What it does: closes a toy robot's elbow from one side, so that the elbow can't slip off the upper arm.

- Datum: the elbow axis, along x; the seam with the other elbow half is x = 0. The forearm's side is -y.
- Upper arm: 4.4 mm wide, centred on the seam, with a 3 mm cross pin that reaches x 4.4. It turns about 97° between the two halves and ends 2 mm past the pin.
- Other half: a peg 2.4 mm across stands 2.6 mm out of the seam at y -12.4, z 0. Its block runs from y -15 to -6 and is 9.4 mm high; the outlines should meet.
- The other half grips the pin and holds the pose. This one must add no friction.
- Dry use, handled by children. 400,000 a year.

This half only has to carry the pin and stay closed. Its eye is 3.2 mm, so the 3 mm pin runs free and the friction stays with the other half.

The eye sits in a round cheek of 5.3 mm radius, between x 2.35 and 4.4. That leaves 0.15 mm beside the arm and ends flush with its pin. On the forearm's side a block reaches in to the seam and matches the other half's outline. It starts 6 mm from the axis, clear of the arm's end as it turns.

I injection mould it in ABS and hollow the block to walls of 1.2 to 1.3 mm, all from the seam side. Inside stands a boss with a hexagonal socket, 3.2 mm deep. Its flats are 0.04 mm tight on the peg, and three ribs, 0.2 mm tight, crush on it and keep the elbow shut without glue. A small slot passes through the block between boss and cheek. Outer rims are rounded.

The mould parts level with the cheek's inner face, and the block is widest there. Its face toward the arm, above the cheek, can only be formed from the seam side. If the block narrowed by 1° all the way out from the seam, that face would undercut the tool by 0.04 mm over 2.35 mm. So it leans 1° the other way, from y -6 at the seam to y -5.96 at the cheek, and the block's other sides and corners do the same. Further out they draw in again. At the seam the outline is still the other half's.

CAD program (CadQuery, mm):

```python
"""Elbow cover."""

import math
import cadquery as cq

WALL = 1.2
DRAFT = 1.0
PLAY = 0.2  # on the diameter of what runs
GAP = 0.15  # between faces that pass each other
SNUG, CRUSH = 0.04, 0.2  # a peg's socket is so much too small, across its flats and over its ribs (twice the moulding's scatter)
ARM_WIDTH = 4.4
ELBOW_PIN_D = 3
ELBOW_R, ELBOW_HALF_WIDTH, ELBOW_BLOCK_Y, ELBOW_COVER_Y = 5.3, 4.4, -6, -15
ELBOW_PEG_Y, ELBOW_PEG_D = -12.4, 2.4
ELBOW_SLOT_Y, ELBOW_SLOT_W = (-8.2, -9.2), 1.4


def polar(radius, angle):
    return radius * math.cos(math.radians(angle)), radius * math.sin(math.radians(angle))


def turned(point, angle):
    """A point of an outline, turned about the origin."""
    c, s = polar(1, angle)
    return point[0] * c - point[1] * s, point[0] * s + point[1] * c


def slope(angle):
    return math.tan(math.radians(angle))


def block(at, inset=0):
    """Outline of the block at a height, with every side drawn in by inset."""
    length, width = ELBOW_BLOCK_Y - ELBOW_COVER_Y, 2 * (ELBOW_R - 0.6)
    outline = cq.Sketch().rect(length - 2 * inset, width - 2 * inset).vertices().fillet(max(1 - inset, 0.2))
    return outline.moved(cq.Location((0, 0, at)))


def socket(part, y, peg_d, depth, snug=SNUG):
    """A hexagonal hole with a lead-in. Its flats steady the peg, a sharp rib on every other flat crushes on it and still grips
    where the hole comes out large, and the corners take what is crushed, so the boss doesn't split."""
    flat, crest = (peg_d - snug) / 2, (peg_d - CRUSH) / 2
    side, foot = flat * slope(30), 1.5 * (flat - crest)
    third = [(flat, -side), (flat, -foot), (crest, 0), (flat, foot), (flat, side)]
    outline = [turned(p, 120 * k + 30) for k in range(3) for p in third]
    hexagon = cq.Workplane("YZ", origin=(0, y, 0)).polyline(outline).close().extrude(depth)
    mouth = math.hypot(flat, side) + 0.05
    lead_in = cq.Solid.makeCone(mouth, mouth - 0.4, 0.4, cq.Vector(0, y, 0), cq.Vector(1, 0, 0))
    return part.cut(hexagon).cut(cq.Workplane(obj=lead_in))


def elbow_half():
    """Cheek and hollow block of one half of the elbow."""
    face, cheek = ELBOW_HALF_WIDTH, ARM_WIDTH / 2 + GAP
    middle = (0, (ELBOW_COVER_Y + ELBOW_BLOCK_Y) / 2, 0)

    # widest level with the cheek's inner face, where the mould parts, since the seam side forms the face toward the arm
    body = (
        cq.Workplane("YZ", origin=middle)
        .placeSketch(block(0), block(cheek, -cheek * slope(DRAFT)), block(face))
        .loft(ruled=True)
        .faces(">X").edges().fillet(0.7)
    )
    disc = (
        cq.Workplane("XY")
        .polyline([(cheek, 0), (cheek, ELBOW_R), (face, ELBOW_R - 0.05), (face, 0)])
        .close()
        .revolve(360, (0, 0, 0), (1, 0, 0))
        .faces(">X").edges().fillet(0.9)
    )
    neck = (
        cq.Workplane("YZ", origin=(cheek, (ELBOW_BLOCK_Y - 2) / 2, 0))
        .rect(2 - ELBOW_BLOCK_Y, 2 * (ELBOW_R - 0.8))
        .extrude(face - cheek, taper=DRAFT)
        .faces(">X").edges().fillet(0.7)
    )

    depth = face - WALL
    boss_r = ELBOW_PEG_D / 2 + 1
    boss = cq.Solid.makeCone(
        boss_r, boss_r + face * slope(DRAFT), face, cq.Vector(0, ELBOW_PEG_Y, 0), cq.Vector(1, 0, 0)
    )
    cavity = (
        cq.Workplane("YZ", origin=middle)
        .placeSketch(block(0, WALL), block(depth, WALL + depth * slope(DRAFT)))
        .loft(ruled=True)
        .cut(cq.Workplane(obj=boss))
    )

    slot = (
        cq.Workplane("YZ", origin=(0, sum(ELBOW_SLOT_Y) / 2, 0))
        .slot2D(ELBOW_SLOT_Y[0] - ELBOW_SLOT_Y[1] + ELBOW_SLOT_W, ELBOW_SLOT_W)
        .extrude(face)
    )
    pin_r = (ELBOW_PIN_D + PLAY) / 2
    pin_hole = (
        cq.Workplane("XY")
        .polyline([(cheek, 0), (cheek, pin_r + 0.2), (cheek + 0.2, pin_r), (face, pin_r), (face, 0)])
        .close()
        .revolve(360, (0, 0, 0), (1, 0, 0))
    )
    return body.union(disc).union(neck).cut(cavity).cut(slot).cut(pin_hole)


result = socket(elbow_half(), ELBOW_PEG_Y, ELBOW_PEG_D, ELBOW_HALF_WIDTH - WALL)
```
